Wet exhaust air from a robot's suction fan has to reach the slots in its cover without touching the electronics beside it; design the duct that leads it there. It stands on a motor plate 77 mm across, which centres it with a raised rim of 73.1 mm, and surrounds a motor 35 mm across and 18.3 mm high. The cover's ceiling is 21.5 mm above the plate and carries a foam ring of 56.4 mm outside, 48 mm inside and 3 mm thickness, to be squeezed by a third. On a radius of 43.5 mm are four 2.9 mm screws at 15, 105, 195 and 285 degrees and two 3 mm pegs at 135 and 300 degrees. The motor's leads leave at -20 degrees, 14.5 mm up, in a soft grommet for an opening 7 mm wide, fitted after the duct. Yearly need: 50,000.

The foot must match a 77 mm plate and the top a much smaller foam ring, so the duct steps inward. It goes from 77 mm at the foot to 54 mm at its open top. The upper rim is 19.5 mm high and presses the foam from 3 to 2 mm. It is 1.8 mm thick and lies wholly within the foam's width.

Between motor and wall the air has π x (25.2² - 17.5²) = about 1,030 mm².

The leads could pass through a hole, but they would then have to be threaded. A notch open at the top lets the grommet slide down round them after the duct is on. Its sides lean 3 degrees, which also suits the mould.

PA6-GF30 keeps the thin wall stiff against the foam. Ears 2 mm thick take the screws and pegs.

The model, in CadQuery:

```python
"""Fan dome. Z runs along the motor's axis toward the cover; the face of the motor plate that the dome stands on is at z = 27.5."""

import math
import cadquery as cq

CLEAR = 3.3
EAR = 2.0
FAN_R, FAN_WALL, FAN_SCREW_R, FAN_EAR_R, FAN_EAR_ANGLES = 38.5, 1.8, 43.5, 3.8, (15, 105, 195, 285)
FAN_DOWEL_ANGLES, FAN_DOWEL_EAR_R = (135, 300), 3.2  # pegs and screws all find their holes one way only
FAN_PLATE_Z = 25.5
DOME_SHOULDER_Z, DOME_R, DOME_Z = 33, 27, 47
FAN_LEAD_ANGLE = -20
FAN_WINDOW_W = 7
FAN_WINDOW_Z = 38.5


def polar(radius, degrees, centre=(0, 0)):
    return centre[0] + radius * math.cos(math.radians(degrees)), centre[1] + radius * math.sin(math.radians(degrees))


FAN_SCREWS = [polar(FAN_SCREW_R, angle) for angle in FAN_EAR_ANGLES]
FAN_DOWELS = [polar(FAN_SCREW_R, angle) for angle in FAN_DOWEL_ANGLES]


def fan_ears(body, z0):
    for angles, r in ((FAN_EAR_ANGLES, FAN_EAR_R), (FAN_DOWEL_ANGLES, FAN_DOWEL_EAR_R)):
        ear = (
            cq.Workplane("XY", origin=(0, 0, z0))
            .moveTo(FAN_R - 1.2, -r)
            .lineTo(FAN_SCREW_R, -r)
            .threePointArc((FAN_SCREW_R + r, 0), (FAN_SCREW_R, r))
            .lineTo(FAN_R - 1.2, r)
            .close()
            .extrude(EAR)
        )
        for angle in angles:
            body = body.union(ear.rotate((0, 0, 0), (0, 0, 1), angle))
    holes = cq.Workplane("XY", origin=(0, 0, z0)).pushPoints(FAN_SCREWS + FAN_DOWELS).circle(CLEAR / 2).extrude(EAR)
    return body.cut(holes)


def fan_dome_body(inset):
    """The dome as a solid, smaller by inset, with its shoulder rounded."""
    foot = FAN_PLATE_Z + EAR
    shoulder_z = DOME_SHOULDER_Z - 0.7 * inset
    neck_z = DOME_SHOULDER_Z + 3.5 - 0.8 * inset
    return (
        cq.Workplane("XZ")
        .polyline([
            (0, foot),
            (FAN_R - inset, foot),
            (FAN_R - 0.2 - inset, shoulder_z),
            (DOME_R + 0.2 - inset, neck_z),
            (DOME_R - inset, DOME_Z),
            (0, DOME_Z),
        ])
        .close()
        .revolve(360, (0, 0, 0), (0, 1, 0))
        .edges(cq.selectors.NearestToPointSelector((0, 0, shoulder_z)))
        .fillet(3 - inset)
        .edges(cq.selectors.NearestToPointSelector((0, 0, neck_z)))
        .fillet(1.5 + inset)
    )


def fan_lead_window():
    """The notch in the dome's rim that takes the grommet, on +x."""
    x0, x1 = DOME_R - 4.5, DOME_R + 3
    top = cq.Plane(origin=((x0 + x1) / 2, 0, DOME_Z + 1), xDir=(1, 0, 0), normal=(0, 0, -1))
    return cq.Workplane(top).rect(x1 - x0, FAN_WINDOW_W).extrude(DOME_Z + 1 - FAN_WINDOW_Z, taper=3)


# its open rim presses the exhaust gasket, so that the damp air leaves by the cover's slots alone
dome = fan_dome_body(0).cut(fan_dome_body(FAN_WALL))
dome = fan_ears(dome, FAN_PLATE_Z + EAR)
dome = dome.cut(fan_lead_window().rotate((0, 0, 0), (0, 0, 1), FAN_LEAD_ANGLE))

result = dome
```
